The back of a robot joint needs a lid over its servo board. It also steadies the end of a slowly turning cable tube. Stations run rearward from the seam with the body, which is 108 mm across.

- Body rim: pilot 104.43 mm, face at 5; M2.5 threads on a 93.6 mm circle from 55° in 90° steps; 3 mm dowel at 270°.
- Tube: 25 mm outside, 22 mm bore, ends at 13.5. Its bearing, 25 × 32 × 4, starts at 10.3.
- Board: 95 mm across, rear face at 9.6, notched round the screws and dowel. Low parts rise to 13.9.
- Two power plugs, 10.2 × 5.2 mm, rise to 19.4, about 27 mm from the axis near 40°. Four signal sockets, up to 6 × 3.2 mm, lie at similar radius, near 14°, 0°, −16° and −31°. All are plugged in from behind.
- Status lights at radius 33, 205.6°, and 28.8, 268.2°.
- The power transistors shed heat rearward through a soft pad, 42 × 9 mm and 6 mm thick when free, centred 33.5 mm from the axis at 90°, with its long side across that ray.
- Overall length to stay under 20 mm; 1,000 a year.

Heat from the transistors has to leave through this lid, which rules out plastic. It is turned from 6061-T6 as a thick cup, milled out between its bosses and anodised.

The floor is 2 mm thick and starts at 14.7 mm, so it clears the low parts by 0.8 mm and leaves 5.1 mm over the board for the pad. The total length is 16.7 mm; the power plugs stand 2.7 mm proud.

Five bosses, 8 mm wide and joined to the wall by 3.5 mm radii, seat on the body's rim. Four take screws with sunk heads, and the fifth takes the dowel.

A 35 mm hub holds the tube's bearing and ends 0.7 mm above the board. The hole behind it is 25.5 mm, wider than the tube's bore.

Two windows with 1.5 mm corner radii open over the connectors, and two 2 mm holes over the lights.

CAD program (CadQuery, mm):

```python
"""Rear cover. Cup over the board, with the tube's bearing, two connector windows and two holes for the status lights."""

import math
import cadquery as cq

BODY_D = 108
EDGE, LEAD, SEAM_EDGE = 0.3, 0.5, 0.15  # broken edges; lead-ins of seats and pilots; edges at the body's seams
BOND = 0.02
CLEAR = {1.6: 1.8, 2: 2.2, 2.5: 2.9, 4: 4.5, 5: 5.5}
DOWEL_SLIP = 3.1
TUBE_BEARING = (25, 32, 4, 2, 22)  # 6705ZZ; it slides off the tube with the cover
SPLINE_L = 14
OUTER_L = 23.4
RACE_STEP = 1
BRIM_T = 3.6
PLATE_T = 4
HOUSING_L = 22.5
SHELL_BORE = 104.5
SHELL_L = 35
SHELL_RIM = 40
COVER_L, COVER_T, COVER_HOLE, COVER_PCD, COVER_ANGLE = 16.7, 2, 25.5, 93.6, 55
COVER_HEAD_D, COVER_HEAD_DEPTH, WINDOW_R, LAMP_HOLE = 5.3, 2.7, 1.5, 2
COVER_HUB_D, COVER_RELIEF, BOSS_D, BOSS_BLEND = 35, (30, 0.4), 8, 3.5
POWER_RAY, CAN_RAY, AUX_RAY, BATTERY_RAY = 40, 13, -16, -38
LAMPS_AT = [(33, 0, 205.6), (28.8, 0, 268.2)]
WINDOWS = [
    [(19.8, 7.1, POWER_RAY), (33.1, 7.1, POWER_RAY), (33.1, -7.4, POWER_RAY), (30.4, 4, CAN_RAY),
     (30.4, -8.8, CAN_RAY), (20.7, -8.8, CAN_RAY), (20.5, 3.2, CAN_RAY)],
    [(23.8, 2.3, AUX_RAY), (31.5, 2.3, AUX_RAY), (31.5, -3, AUX_RAY), (30, -1.9, BATTERY_RAY),
     (23.3, -1.9, BATTERY_RAY), (23.8, -3.5, AUX_RAY)],
]
Z_SPLINE = PLATE_T
Z_INNER = Z_SPLINE + SPLINE_L
Z_OUTER = Z_INNER + RACE_STEP
Z_BRIM = Z_OUTER + OUTER_L
Z_HOUSING = Z_BRIM + BRIM_T
Z_SEAT = Z_HOUSING + HOUSING_L
Z_COVER = Z_SEAT + SHELL_L
Z_END = Z_COVER + COVER_L
Z_TUBE_BEARING = Z_END - COVER_T - COVER_RELIEF[1] - TUBE_BEARING[2]


def ray(along, across, angle):
    """The point that lies along a ray from the axis, and to its left."""
    c, s = math.cos(math.radians(angle)), math.sin(math.radians(angle))
    return along * c - across * s, along * s + across * c


def circle(pcd, count, start=0):
    return [ray(pcd / 2, 0, start + 360 * k / count) for k in range(count)]


COVER_SPOTS, COVER_DOWEL = circle(COVER_PCD, 4, COVER_ANGLE), circle(COVER_PCD, 1, 270)
DOWEL_SUNK = 3


def outline(corners):
    """The points (radius, z) of a half section, with its chamfers."""
    plain, points = [cq.Vector(c[0] / 2, c[1]) for c in corners], []
    for k, corner in enumerate(corners):
        sides = (plain[k - 1], plain[(k + 1) % len(plain)]) if len(corner) > 2 else ()
        points += [plain[k] + (side - plain[k]).normalized() * corner[2] for side in sides] or [plain[k]]
    return [(p.x, p.y) for p in points]


def drill(spots, d, z0, z1):
    return cq.Workplane("XY", origin=(0, 0, min(z0, z1))).pushPoints(spots).circle(d / 2).extrude(abs(z1 - z0))


COVER_BOSS_AT, COVER_HUB_AT, COVER_FLOOR = SHELL_RIM - SHELL_L, Z_TUBE_BEARING - Z_COVER, COVER_L - COVER_T
COVER = [
    (SHELL_BORE, 0, EDGE), (BODY_D, 0, SEAM_EDGE), (BODY_D, COVER_L, LEAD), (COVER_HOLE, COVER_L, EDGE / 2), (COVER_HOLE, COVER_FLOOR),
    (COVER_RELIEF[0], COVER_FLOOR), (COVER_RELIEF[0], COVER_FLOOR - COVER_RELIEF[1]), (TUBE_BEARING[1] + BOND, COVER_FLOOR - COVER_RELIEF[1]),
    (TUBE_BEARING[1] + BOND, COVER_HUB_AT, EDGE), (COVER_PCD - BOSS_D, COVER_HUB_AT), (COVER_PCD - BOSS_D, COVER_BOSS_AT), (SHELL_BORE, COVER_BOSS_AT),
]
COVER_ROOM_D = SHELL_BORE - 1


def at_wall(edge):
    p = edge.Center()
    return math.hypot(p.x, p.y) > COVER_ROOM_D / 2 - EDGE and abs(p.y) > EDGE


def cover_room():
    """The room over the board: between the bearing's hub and the wall, with five bosses."""
    room = cq.Workplane("XY").circle(COVER_ROOM_D / 2).extrude(COVER_FLOOR)
    for x, y in COVER_SPOTS + COVER_DOWEL:
        angle = math.degrees(math.atan2(y, x))
        boss = (
            cq.Workplane("XY")
            .center(*ray((COVER_PCD + BOSS_D) / 2, 0, angle))
            .slot2D(2 * BOSS_D, BOSS_D, angle)
            .extrude(COVER_FLOOR)
        )
        room = room.cut(boss)
    room = room.edges("|Z").filter(at_wall).fillet(BOSS_BLEND)
    return room.cut(cq.Workplane("XY").circle(COVER_HUB_D / 2).extrude(COVER_FLOOR))


def window(corners):
    return (
        cq.Workplane("XY")
        .polyline([ray(*corner) for corner in reversed(corners)])
        .close()
        .extrude(COVER_L)
        .edges("|Z")
        .fillet(WINDOW_R)
    )


cover = cq.Workplane("XZ").polyline(outline(COVER)).close().revolve(360, (0, 0, 0), (0, 1, 0))
cover = cover.cut(cover_room())
for corners in WINDOWS:
    cover = cover.cut(window(corners))
cover = (
    cover
    .cut(drill(COVER_SPOTS, CLEAR[2.5], COVER_BOSS_AT, COVER_L))
    .cut(drill(COVER_SPOTS, COVER_HEAD_D, COVER_L - COVER_HEAD_DEPTH, COVER_L))
    .cut(drill(COVER_DOWEL, DOWEL_SLIP, COVER_BOSS_AT, COVER_BOSS_AT + DOWEL_SUNK + LEAD))
    .cut(drill([ray(*lamp) for lamp in LAMPS_AT], LAMP_HOLE, COVER_FLOOR, COVER_L))
)

result = cover
```
